Outside a vibrating bowl, blanks of 10 x 5 x 2 mm travel clockwise on a level floor. Design that floor; its top is z 0.

Datum: the bowl's axis, angles counter-clockwise. The bowl's wall is 102 in radius outside, and blanks leave it between 215° and 150°. There a 1.5 mm outer wall stands on the floor, inside radius 107.1 about (-36.7, 9.8). From 146° to 270° clockwise, a rail guides them: its inner edge follows that wall's circle to 114°, then keeps to radius 126.9. The lane then runs straight along y -124 to a chute at x -72.

Between 24° and -6°, blanks lying across or side by side must drop into a pan below; single ones along the rail must stay. The pan's wall is at radius 146, from 138° clockwise to 288°. The rail's M3 screws are at radius 131.5, at -4°, -16° and -43°, and at (-48, -131.5). All is welded stainless. Hands clean it. Five a year.

The sorting is done by the floor's inner edge. Between 24° and -6° it is cut back to radius 122.9, which leaves a 4 mm shelf inside the rail. A blank along the rail has its centre at 2.5 mm and stays. One lying across has it at 5 mm, and a second one alongside at 7.5 mm, so both tip off.

Elsewhere the floor starts at radius 102.1, close enough to weld to the bowl, and ends at 136, inside the pan's wall. Round the outlet it widens to radius 111.1 about the outer wall's centre, so that wall has a foot to stand on. A straight tongue carries the lane to x -72.

One flat piece of 2 mm stainless, cut by laser, holds all these edges true to each other without joints in the lane. The four M3 holes are tapped together with the rail. The outer rim is rounded to 0.3 mm for hands; the seams that blanks cross stay square. The opening between 24° and -6° is rounded to 0.3 mm too, top and bottom, because fingers reach in there to clean, and the laser leaves its edges sharp. The shelf's flat is then 3.7 mm, and still sorts between 2.5 and 5 mm. The opening's inner corners have a radius of 2 mm, so that the brushing can follow the edge round. That takes 2 mm off each end of the 64 mm in which blanks drop, and leaves 60 mm, six times a blank's length.

Left square, the tongue would end in a sharp corner at (-72, -136), so that corner is cut off by 3 mm at 45°. A round would blend into the seam to the chute, and the brushing would follow it; the slant shows where to stop. The rail above and the hold-down strip screwed on the rail end in the same corner, and their designers are asked for the same 3 mm cut.

The model, in CadQuery:

```python
"""Ledge."""

from math import cos, radians, sin
import cadquery as cq

EDGE = 0.3
MAGNET_W = 5
LANE_W = MAGNET_W + 0.4
BOWL_LANE = LANE_W + 0.4
LANE_Y = 281
ESCAPE_STROKE = 30
BOWL_Y = 435
BOWL_R = 100
WALL_T = 2
WALL_R = BOWL_R + WALL_T
LEDGE_T = 2
LEDGE_R = 136
RUN_R = BOWL_Y - LANE_Y - ESCAPE_STROKE  # the lane round the bowl is tangent to the straight lane to the chute
REJECT = (-6, 24)
SHELF = 4
BAND_R = WALL_R + 5.1
BAND_TURN = 255
BAND_RUN = 38
BAND_CENTRE = (BAND_RUN * sin(radians(BAND_TURN)), -BAND_RUN * cos(radians(BAND_TURN)))
RAIL_SCREW_R = 131.5
RUN_OUT = 72
TONGUE_CORNER = 3  # cut off at 45 degrees, so that the brushing ends before the seam to the chute
OPENING_CORNER = 2  # radius that the brushing can follow


def polar(r, angle):
    return (r * cos(radians(angle)), r * sin(radians(angle)))


def sector(r, start, end):
    """A fan of the ledge's thickness, counter-clockwise from start to end."""
    return (
        cq.Workplane("XY")
        .lineTo(*polar(r, start))
        .threePointArc(polar(r, (start + end) / 2), polar(r, end))
        .close()
        .extrude(-LEDGE_T)
    )


WIPER_SCREWS = [polar(RAIL_SCREW_R, a) for a in (-4, -16)]
KEEPER_SCREWS = [polar(RAIL_SCREW_R, 317), (-48, -RAIL_SCREW_R)]

# each piece is brushed round on its outer edges before they are joined
fan = sector(LEDGE_R, -90, 150).edges("%CIRCLE").fillet(EDGE)
band = (
    cq.Workplane("XY")
    .center(*BAND_CENTRE)
    .circle(BAND_R + 4)
    .extrude(-LEDGE_T)
    .edges("%CIRCLE")
    .fillet(EDGE)
)
tongue = (
    cq.Workplane("XY")
    .polyline([
        (0, 0),
        (-RUN_OUT, 0),
        (-RUN_OUT, TONGUE_CORNER - LEDGE_R),
        (TONGUE_CORNER - RUN_OUT, -LEDGE_R),
        (0, -LEDGE_R),
    ])
    .close()
    .extrude(-LEDGE_T)
    .faces("|Z")
    .edges("not (|Y or >Y)")  # the seams that the blanks cross stay square
    .fillet(EDGE)
)

# only a shelf is left here: a blank that lies across or beside another tips into the pan
opening = sector(RUN_R + BOWL_LANE / 2 - SHELF, *REJECT).edges("|Z").fillet(OPENING_CORNER)
fan = (
    fan.cut(opening)
    .faces("|Z")
    .edges(cq.selectors.BoxSelector((1, -20, -LEDGE_T - 1), (130, 60, 1), boundingbox=True))
    .fillet(EDGE)
)

result = (
    fan.union(band)
    .union(tongue)
    .pushPoints([(0, 0)])
    .hole(2 * (WALL_R + 0.1))  # for the bowl; cut after the brushing, so that the edge to be welded stays square
    .pushPoints(WIPER_SCREWS + KEEPER_SCREWS)
    .hole(3)
)
```
